Two joints of a robot arm end their travel when a piece on the arm strikes a crushable aluminium cup. One design of striker must serve both joints. Heights are from its seat on the arm.

- Seat: two M8 threads 28 mm apart along the path, usable for 26 mm, with a 10 mm dowel midway that stands 15 mm proud.
- Striking faces: flat, 24 mm to each side of the dowel. Both cups sit 3 mm nearer the joint's axis.
- First joint: cup 24 mm across with a 1.5 mm wall, centred at 21 mm height, folding at 25 kN.
- Second joint: cup 20 mm across with a 1 mm wall, centred at 23 mm, folding at 14 kN.
- A fixed lug passes 36 mm above the seat. A 6 mm gauge pin comes through it on the dowel's axis and must locate here.
- The striker must outlast the cups.
- Needed: 800 a year.

The cup's thin rim sets the material. At 25 kN it presses with 25,000 / (π × 22.5 × 1.5) = 236 MPa, which is the yield point of S235. C45 stays above it, so the cup folds and the striker keeps its face.

The block is milled from flat bar, 48 × 30 × 34 mm. The 48 mm length sets both striking faces. The larger cup reaches 3 + 12 = 15 mm from the dowel's line, which the 30 mm width covers only with square corners. A 2 mm radius on them would end the flat at 13 mm, so the cup's rim would overhang it by 2 mm on the joint's side and might fold askew. They have only a 0.3 mm break, which keeps 1.2 mm of the 1.5 mm wall on the flat even at the rim's outermost point. The 34 mm height covers either cup and clears the lug by 2 mm.

Two M8 screws sit in 10 mm deep counterbores. The blow tries to tip the block with 25 kN × 21 mm = 525 N m. The far screw, 38 mm from the tipping edge, could hold that alone with 13.8 kN.

The dowel takes the shear in a 16 mm deep hole. A 6 mm reamed hole, 10 mm deep from the top, takes the gauge pin and leaves 8 mm of steel between the two.

The model, in OpenSCAD:

```openscad
// Stop block.

$fn = 96;
eps = 0.01;

SLIP = 0.04;
CLEAR = 9;   // M8
SINK = 15;   // counterbores and spot faces
STOP_PIN = [10, 30];
ZERO_PIN = 6;
BLOCK = [48, 30];
BLOCK_H = 34;
BLOCK_HOLES = 28;

module oblong(size, radius) {
    offset(r = radius) offset(delta = -radius) square(size, center = true);
}

module screws() {
    for (v = [1, -1]) translate([0, v * BLOCK_HOLES / 2, 0]) {
        translate([0, 0, -eps]) cylinder(d = CLEAR, h = BLOCK_H);
        translate([0, 0, BLOCK_H - 10]) cylinder(d = SINK, h = 10 + eps);
    }
}

module zero() {
    translate([0, 0, BLOCK_H - 10]) cylinder(d = ZERO_PIN, h = 10 + eps);
}

// For one half of a dowel.
module dowel() {
    translate([0, 0, -eps]) cylinder(d = STOP_PIN[0] + SLIP, h = STOP_PIN[1] / 2 + 1 + eps);
}

difference() {
    // corners only broken: the larger cup's rim bears right out to them
    linear_extrude(BLOCK_H) oblong([BLOCK[1], BLOCK[0]], 0.3);
    screws();
    zero();
    dowel();
}
```
